Two of these parts sit under the floor of a 9.8 kg plug-in switch box, steer it onto an overhead busway duct with 2 to 3 mm of play a side, and carry its four clamps; 4,000 a year, for dry indoor use. Measured back from the duct's face, the duct is 230 mm wide with lip undersides at 52.5 mm, and on each side a dog rocks on a 4 mm pin lying against the part's outside at 26 mm, with two 3 mm cheeks on 24 mm centres, eyes of 5 mm radius, a 15 mm wide hook sweeping 52 to 59 mm, a spring on a 3 mm rivet at 37 mm, and a screw bearing at 12 mm. Each dog carries 24 N on average, and under one of the two parts a pair of nuts, 8.7 mm across and 74 mm apart, hangs from the floor 14 mm off the part's centreline.

The part has to guide the box and hold two dogs, and one U of 3 mm S235, 38 mm wide, does both. It is laser cut, countersunk and bent, then welded to the floor.

- **Legs:** they stand 235 mm apart inside, which leaves 2.5 mm a side, at the spring rivets too. They run 16.5 mm past the lips, so steel closes the hook's window at its far end.
- **Slots:** each pin lies against the leg, with its axis 2 mm off the face. An eye of 5 mm radius therefore reaches 3 mm into the leg, right through it. Two slots of 4.5 x 10 mm let the cheeks in and also keep the dog from sliding along its pin.
- **Window:** 18 x 15 mm gives the hook 1.5 mm on either side and room to drop as it rocks out.
- **Spring seat:** a 3.1 mm hole takes the rivet. In a plain hole the rivet's inner head stands 1.8 mm out of the leg and leaves 0.7 mm to the duct, 1.3 mm short of the least play asked for. The hole therefore has a 90 degree countersink, 6 mm across, on the leg's inside, and the rivet is set flush in it; the countersink is 1.45 mm deep and leaves 1.55 mm of the leg.
- **Notches:** the web is cut away by 11 x 10.5 mm for the nuts. Both edges have the notches, so the part fits either way round.

The model, in build123d:

```python
"""Guide strap. z = 0 is at the legs' free ends; the web's underside, at z = 69, lies on the duct's face."""

from math import radians, tan
from build123d import *

BOX_W = 235
LEG_H = 72
SIDE = BOX_W / 2
GUIDE_W = 38
PLATE_T = 3
DOG_Z = 43
DOG_T = 3
DOG_EYE = 5
DOG_CHEEK = 12
DOG_SPRING = -11
BASE_SCREW_X = 37
CUT = Mode.SUBTRACT


def strip(plane, path, t, width, r=None):
    """Sheet of thickness t, bent along a middle line; r: the inside radius of each bend."""
    start, *corners = [Vector(p) for p in path]
    with BuildPart() as bent:
        with BuildSketch(plane):
            with BuildLine():
                for corner, following, inside in zip(corners, corners[1:], r or [t] * len(corners)):
                    before, after = (corner - start).normalized(), (following - corner).normalized()
                    setback = (inside + t / 2) * tan(radians(before.get_angle(after) / 2))
                    Line(start, corner - before * setback)
                    start = corner + after * setback
                    TangentArc(corner - before * setback, start, tangent=before)
                Line(start, corners[-1])
            trace(line_width=t)
        extrude(amount=width / 2, both=True)
    return bent.part


def both_sides(half):
    return [(-x, y) for x, y in half[::-1]] + half


with BuildPart() as guide:
    leg = SIDE + PLATE_T / 2
    add(strip(Plane.XZ, both_sides([(leg, LEG_H - PLATE_T / 2), (leg, 0)]), PLATE_T, GUIDE_W))
    with BuildSketch(Plane.YZ):
        with Locations((0, DOG_Z)), GridLocations(2 * DOG_CHEEK, 0, 2, 1):
            RectangleRounded(DOG_T + 1.5, 2 * DOG_EYE, 0.5)
        with Locations((0, 17)):
            RectangleRounded(18, 15, 1)
    extrude(amount=BOX_W, both=True, mode=CUT)
    with Locations([Pos(s * SIDE, 0, DOG_Z + DOG_SPRING) * Rot(Y=-90 * s) for s in (1, -1)]):  # the spring rivets are set flush inside
        CounterSinkHole(3.1 / 2, 6 / 2, 2 * PLATE_T, 90)
    with Locations((0, 0, LEG_H)), GridLocations(2 * BASE_SCREW_X, GUIDE_W, 2, 2):  # room for the base nuts
        Box(11, 21, 3 * PLATE_T, mode=CUT)

result = guide.part
```
